- Underbody of a wafer pod: joins its floor to three seats for a load port's pins.
- Datum: wafers' axis, y rearwards, heights from the port's plane.
- Seats: 57 long with a groove of 52, radial, centred at (±103.5, −72) and (0, 108), backs at height 16. Each has 3 mm pegs at ±21 along it and screws at ±19 across, at height 9. The pins stand at (±115, −80) and (0, 120); over them, floor bosses 10 across rest on the plate at height 19.
- Floor bosses at height 19, with holes of 8.2 (right front), 8.2 x 9.6 (left front) and 9.6 (rear): (±132, −44), (±132, 56). Blind bosses, 8.5 across, down to 13: (±34, −123), (±48, 8). Steel screws of 3.5 come from below: through the four holes into the wafer cassette, heads at 12.5, and into the blind bosses, heads at 10.5.
- The port's clamp enters at the centre (34 x 16) or at (0, −109) (36 x 12), and pulls down with 175 N. Only the seats may bear on the port.
- Sensors need flats at height 2: (±45, −75), (±90, 50), (0, 53), (±48, −108); and at 11: (±42, 135), (±68, 122). A plug that snaps into a hole of 8 sets any of these last four at 2 instead.
- Fork pins: 11 holes at (±135, 0).
- RFID capsule, 3.85 x 23, at y 146.
- Must drain water and charge. 50,000 a year.

In the centre the clamp pulls between the seats, so bending decides the shape. A flat deck 3 thick gives a 56 wide strip only 56 x 3³/12 = 126 mm⁴. Three radial troughs of that width, 16 deep with a 3.5 floor and 2.5 walls, reach about 4,000, and about 16,600 with 30 of the deck on either side as their flange. They meet in a hub round the clamp's slot. With a third of 175 N on each, some 130 out, and 2,400 MPa for PC, I estimate 58 x 130³/(3 x 2,400 x 16,600) = 1.1 of sink, against sensor flats 2 above the port; it has to be tested.

At (0, −109) the clamp pulls 29 ahead of the front pins, and lifts the rear seat with 175 x 29/200 = 25 N. An empty pod of 5.1 kg would rest there with 20 N if its weight were centred, but its door, about 1 kg and 155 ahead of the axis, leaves only about 12 N, so it would tip. The need for 175 N at this opening is missed, and no change to the plate cures that, as the port sets the places of both pins and clamp: a port that clamps here must pull less, say 50 N, which lifts the rear seat with only 50 x 29/200 = 7 N.

Dissipative PC, injection moulded, keeps the plate light and passes charge on. Walls are even, and the pads are hollow cups rather than solid lumps. A skirt runs round the edge down to height 4.

Four spigots on the deck enter the floor's holes, so no jig is needed. Wells take the blind bosses. Holes of 3 drain the beams and sensing cups. The wells are 6 deep and the screws' heads close their holes, so without another way out they would hold water. A slot 2 wide through each well's floor, from the hole outward, drains it past the head. If it ended at the well's wall, only about 0.5 of it would be open beside the boss, so it runs 1.2 into the wall, over its full height, which leaves over 1.5 open. R1.5 softens the roots of beams and ribs, as PC cracks from a notch.

The part in build123d (millimetres):

```python
"""Coupling plate."""

from math import atan2, cos, degrees, radians, sin, sqrt, tan
from build123d import *

DRAFT, FIT_DRAFT, PLATE, THIN, RIB, DRAIN = 1, 0.6, 3, 2.5, 2, 3
ROOT_R = 1.5
RIB_ROOT_R = 1
UNDERSIDE, PAD_Z = 1, 2  # the pod's rails and this plate's pads stand this far clear of the port
PILOT = 3
CLEAR = 4.4
BOSS = 8.5
SPIGOT_D = 8
DECK_Z, SKIRT_Z, COUPLING_R, COUPLING_FRONT, COUPLING_CORNER = 19, 4, 160, -137.5, 40
BEAM_W, BEAM_Z, BEAM_FLOOR, HUB_R, CLAMP_R, DECK_RIBS, SPINE_X, HEAD_Z = 56, 3, 3.5, 38, 19, (-108, 20), 27, 12.5
FLOOR_SCREWS = [(s * x, y) for x, y in ((132, -44), (132, 56)) for s in (1, -1)]  # up through the spigots
PLATE_SCREWS, WELL_D, WELL_Z = [(s * x, y) for x, y in ((34, -123), (48, 8)) for s in (1, -1)], 14.5, 10.5  # beside the hold-downs
PINS = [(115, -80), (-115, -80), (0, 120)]
GROOVE_AT, GROOVE_L, GROOVE_EAR, EAR_Z, GROOVE_PEG, PEG_D = 0.9, 52, 19, 9, 21, 3  # they also take the secondary pins, at 0.8 of PINS
SENSING_PADS = [(45, -75), (-45, -75), (90, 50), (-90, 50), (0, 53), (48, -108), (-48, -108)]
INFO_PADS, INFO_Z, PAD_D, PLUG_D = [(42, 135), (-68, 122), (-42, 135), (68, 122)], 11, 18, 8
FORK_HOLES, FORK_D, HOLD_DOWN_W, HOLD_DOWN_Y = [(135, 0), (-135, 0)], 11, 57, -112
TAG_D, TAG_L, TAG_Y, TAG_Z = 3.85, 23, 146, 22
DECK_UNDER = DECK_Z - PLATE
SPOKES = [Rot(Z=degrees(atan2(y, x))) for x, y in PINS]
GROOVES = [Pos(GROOVE_AT * x, GROOVE_AT * y) * spoke for (x, y), spoke in zip(PINS, SPOKES)]
GROOVE_SCREWS = [groove * Pos(0, y) for groove in GROOVES for y in (GROOVE_EAR, -GROOVE_EAR)]
UP = (Align.CENTER, Align.CENTER, Align.MIN)
CUT = Mode.SUBTRACT


def rect(width, height, radius=0):
    with BuildSketch() as sketch:
        RectangleRounded(width, height, radius) if radius else Rectangle(width, height)
    return sketch.sketch


def disc(d):
    with BuildSketch() as sketch:
        Circle(d / 2)
    return sketch.sketch


def oblong(length, width):
    with BuildSketch() as sketch:
        SlotOverall(length, width)
    return sketch.sketch


def inset(outline, by):
    with BuildSketch() as sketch:
        add(outline)
        offset(amount=-by)
    return sketch.sketch


def boss(d, z0, z1, mode=Mode.ADD, draft=DRAFT):
    """A round boss or pocket, d across at z0, that narrows toward z1."""
    with Locations(Pos(Z=z0) * Rot(X=180 * (z1 < z0))):
        Cone(d / 2, d / 2 - abs(z1 - z0) * tan(radians(draft)), abs(z1 - z0), align=UP, mode=mode)


def bore(d, z0, z1, mode=CUT):
    """A straight hole, or a pin."""
    with Locations((0, 0, min(z0, z1))):
        Cylinder(d / 2, abs(z1 - z0), align=UP, mode=mode)


def pilot(z0, z1):
    """The hole that a screw forms its thread in."""
    boss(PILOT, z0, z1, CUT, FIT_DRAFT)


def drafted(outline, z0, z1, draft=DRAFT):
    """A pad, rib or pocket with that outline at z0, that narrows toward z1."""
    face = outline.face() if (outline.face().normal_at().Z > 0) == (z1 > z0) else -outline.face()
    return Solid.extrude_taper(Pos(Z=z0) * face, (0, 0, z1 - z0), draft)


def prism(outline, z0, z1):
    return Solid.extrude(Pos(Z=z0) * outline.face(), (0, 0, z1 - z0))


def level(body, z):
    """The body's edges that lie at that height."""
    return body.edges().filter_by_position(Axis.Z, z - 0.01, z + 0.01).filter_by(Plane.XY)


def rounded(body, z, radius):
    """That pad or pocket, with its edges at height z rounded."""
    return body.fillet(radius, level(body, z))


def turned(*points):
    """A solid of revolution through (r, z) points."""
    with BuildPart() as body:
        with BuildSketch(Plane.XZ):
            Polygon(*points, align=None)
        revolve(axis=Axis.Z)
    return body.part


def spigot(length, d=SPIGOT_D):
    """A locating peg with a lead-in, from z = 0 upward."""
    r = d / 2 - length * tan(radians(FIT_DRAFT))
    return turned((0, 0), (d / 2, 0), (r, length - 0.5), (r - 0.5, length), (0, length))


def beam_ends():
    return [spoke * Pos(GROOVE_AT * sqrt(x**2 + y**2) - GROOVE_L / 2 - 4.5, 0) for (x, y), spoke in zip(PINS, SPOKES)]


def beams(wall):
    """Three hollow beams, that far inside their skin, lead the centre hold-down's pull to the couplings."""
    with BuildSketch() as star:
        for end in beam_ends():
            with Locations(end * Pos(-wall, 0)):
                Rectangle(end.position.length - wall, BEAM_W - 2 * wall, align=(Align.MAX, Align.CENTER))
        Circle(HUB_R - wall)
    return star.sketch


def coupling_cups():
    """Places, outline and height of the cups that hang from the coupling plate."""
    return [(SENSING_PADS, disc(PAD_D), PAD_Z), (INFO_PADS, disc(PAD_D), INFO_Z), (FORK_HOLES, disc(FORK_D + 10), SKIRT_Z),
            ([(0, HOLD_DOWN_Y)], rect(HOLD_DOWN_W, 26, 4), BEAM_Z)]


x, y = COUPLING_R * cos(radians(COUPLING_CORNER)), -COUPLING_R * sin(radians(COUPLING_CORNER))
with BuildSketch() as outline:
    with BuildLine():
        ThreePointArc((x, y), (0, COUPLING_R), (-x, y))
        ThreePointArc((-x, y), (0, COUPLING_FRONT), (x, y))
    make_face()
ribs = [Pos(0, DECK_RIBS[0]) * rect(130, RIB), Pos(0, DECK_RIBS[1]) * rect(2 * COUPLING_R, RIB),
        *[Pos(x, -COUPLING_R / 2) * rect(RIB, COUPLING_R) for x in (SPINE_X, -SPINE_X)],
        *[spoke * Pos(COUPLING_R / 2, s * (BEAM_W - RIB) / 2) * rect(COUPLING_R, RIB) for spoke in SPOKES for s in (1, -1)]]
cell_floor, pads = BEAM_Z + BEAM_FLOOR, [Pos(*at) * disc(PAD_D) for at in SENSING_PADS]
cells = [*(beams(THIN) - disc(2 * HUB_R) - pads).faces(), disc(2 * (HUB_R - THIN)) - disc(2 * (CLAMP_R + THIN)), disc(2 * CLAMP_R)]
with BuildPart() as plate:
    add(drafted(outline.sketch, DECK_Z, SKIRT_Z))
    add(drafted(inset(outline.sketch, THIN), DECK_UNDER, UNDERSIDE, -DRAFT), mode=CUT)
    add([drafted(rib & inset(outline.sketch, THIN / 2), DECK_UNDER, SKIRT_Z) for rib in ribs])
    add(drafted(beams(0), DECK_UNDER, BEAM_Z))
    add([Pos(*at) * drafted(cup, DECK_UNDER, z) for places, cup, z in coupling_cups() for at in places])
    fillet(level(plate, DECK_UNDER), ROOT_R)
    add([rounded(drafted(cell, DECK_Z, cell_floor), cell_floor, ROOT_R) for cell in cells], mode=CUT)
    for places, cup, z in coupling_cups():
        with Locations(*places):
            add(rounded(drafted(inset(cup, THIN), DECK_Z, z + THIN), z + THIN, RIB_ROOT_R), mode=CUT)
    with Locations(*PLATE_SCREWS):  # wells for the floor's bosses
        boss(WELL_D, DECK_UNDER, WELL_Z)
        boss(WELL_D - 2 * THIN, DECK_Z, WELL_Z + THIN, CUT)
        add(drafted(Pos(0, 3) * rect(2.3, 6), DECK_Z, WELL_Z), mode=CUT)  # drains the well past the floor's boss and the screw's head
    drains = [*[end * Pos(-10, 0) for end in beam_ends()], Pos(0, -(HUB_R + CLAMP_R) / 2)]
    with Locations(*drains, *[Pos(x, y + 4.5) for x, y in SENSING_PADS]):
        bore(DRAIN, UNDERSIDE, DECK_Z)
    with Locations(*INFO_PADS):
        bore(PLUG_D, INFO_Z, DECK_Z)
    with Locations(*FORK_HOLES):
        bore(FORK_D, UNDERSIDE, DECK_Z)
    add(prism(oblong(34, 16), UNDERSIDE, DECK_Z), mode=CUT)  # centre and front hold-down: the port's clamp hooks over their ledges
    add(prism(Pos(0, HOLD_DOWN_Y + 3) * rect(36, 12, 2), UNDERSIDE, DECK_Z), mode=CUT)
    with Locations(*FLOOR_SCREWS):
        boss(BOSS, DECK_UNDER, HEAD_Z)
        add(Pos(Z=DECK_Z) * spigot(PLATE))
    with Locations(*FLOOR_SCREWS, *PLATE_SCREWS):
        bore(CLEAR + 0.4, WELL_Z, DECK_Z + PLATE)
    with Locations(*GROOVE_SCREWS):
        boss(BOSS, DECK_UNDER, EAR_Z)
        pilot(EAR_Z, DECK_Z)
    with Locations(*[groove * Pos(x, 0) for groove in GROOVES for x in (GROOVE_PEG, -GROOVE_PEG)]):
        bore(PEG_D + 0.25, DECK_UNDER, DECK_Z)
    with Locations((0, TAG_Y)):  # cradle of the RFID capsule, which the shell's floor closes
        add(drafted(rect(TAG_L + 4.5, TAG_D + 4, 2), DECK_Z, TAG_Z + TAG_D))
        add(drafted(rect(TAG_L + 1, TAG_D + 0.5), TAG_Z + TAG_D, DECK_Z), mode=CUT)
        with GridLocations(TAG_L / 2, 0, 2, 1):
            add(drafted(rect(1.5, TAG_D + 2), DECK_Z, TAG_Z))
        bore(DRAIN, DECK_UNDER, DECK_Z)

result = plate.part
```
